At the elbow of a palletizing robot, one pin joins three links. Measure from the lower arm's middle plane, near side positive.

The lower arm is a fork: prongs from 63 to 102 on both sides, bored 62. Between them the forearm turns on two taper bearings with 50 bores, whose inner rings end at ±49. Outside them, from 50 to 60 on both sides, the forearm holds lip seals for a 62 shaft. Outside the near prong, from 105 to 185, a bell crank turns on two more bearings of the same bore. Sleeves with 50 bores fill the gaps on the near side. A cap closes each end, with its inner face at -102 and at 186, held by one central M12 screw.

The forearm loads the pin with up to 72 kN and the bell crank with up to 30 kN. The pin goes in from the far side and must come out again at overhaul. 100 a year.

The pin is turned from 42CrMo4, 288 long, to reach from one cap to the other.

Its shank is 50 for the bearings. Half of the forearm's 72 kN acts at each bearing, about 44 mm from the middle of its prong. That bends the shank with 1.6 kN m, or 130 MPa. The bell crank's middle lies 62 mm beyond the middle of the near prong, which makes about 150 MPa. If both peak together, the shank could see about 240 MPa. Alloy steel carries that with room for shock; mild steel would yield.

The far end has a head, 62 across and 53 long. It fills the far prong's bore and ends at -49, right against the first inner ring, so no separate sleeve is needed there. The forearm's far seal runs on the head from -60 to -50, so that stretch must be ground, free of the spiral that turning leaves. On the near side everything slides over the plain shank.

Both diameters are 0.03 under nominal, so the pin slides in and out by hand. Each end has an M12 thread 30 deep for its cap's screw, and the edges have 1 mm chamfers.

The corner where the shank meets the head has a 1 mm radius. With both loads at their peak the shank bends there with about 130 MPa, and a sharp corner could start a fatigue crack. The radius clears the 1.5 mm chamfer of the inner ring, so the ring still sits flat against the head.

The model, in OpenSCAD:

```openscad
// Elbow pin.

$fn = 180;
eps = 0.01;

PITCH = 1.75; // of M12
LEAD = 1; // chamfer of the pin's edges
PLAY = 0.03;
PIN_D = 50;
PIN_HEAD = 62;
PIN_THREAD = 30;
CORNER_R = 1; // where the shank meets the head; it clears the inner ring's chamfer of 1.5
SEAL_ROOM = 11;
ARM_HALF = 102;
FOREARM_HALF = 60;
BELL_FACES = [105, 185];

ARM_SLEEVE = ARM_HALF - FOREARM_HALF + SEAL_ROOM;
ELBOW_CAP_Z = BELL_FACES[1] + 1;
length = ARM_HALF + ELBOW_CAP_Z;

// A blind thread up from z = 0; its core hole goes two pitches further.
module tapped(d, depth) {
    translate([0, 0, -eps]) {
        cylinder(d = d, h = depth + eps);
        cylinder(d = d - PITCH, h = depth + 2 * PITCH + eps);
    }
}

// From the head's outer face at z = 0.
module pin(d, head, head_l, length) {
    r = (d - PLAY) / 2;
    h = (head - PLAY) / 2;
    corner = [for (a = [0:6:90])
        [r + CORNER_R * (1 - sin(a)), head_l + CORNER_R * (1 - cos(a))]];
    rotate_extrude()
        polygon(concat(
            [[0, 0], [h - LEAD, 0], [h, LEAD], [h, head_l - LEAD], [h - LEAD, head_l]],
            corner,
            [[r, length - LEAD], [r - LEAD, length], [0, length]]
        ));
}

difference() {
    pin(PIN_D, PIN_HEAD, ARM_SLEEVE, length);
    translate([0, 0, length])
        mirror([0, 0, 1])
            tapped(12, PIN_THREAD);
    tapped(12, PIN_THREAD);
}
```
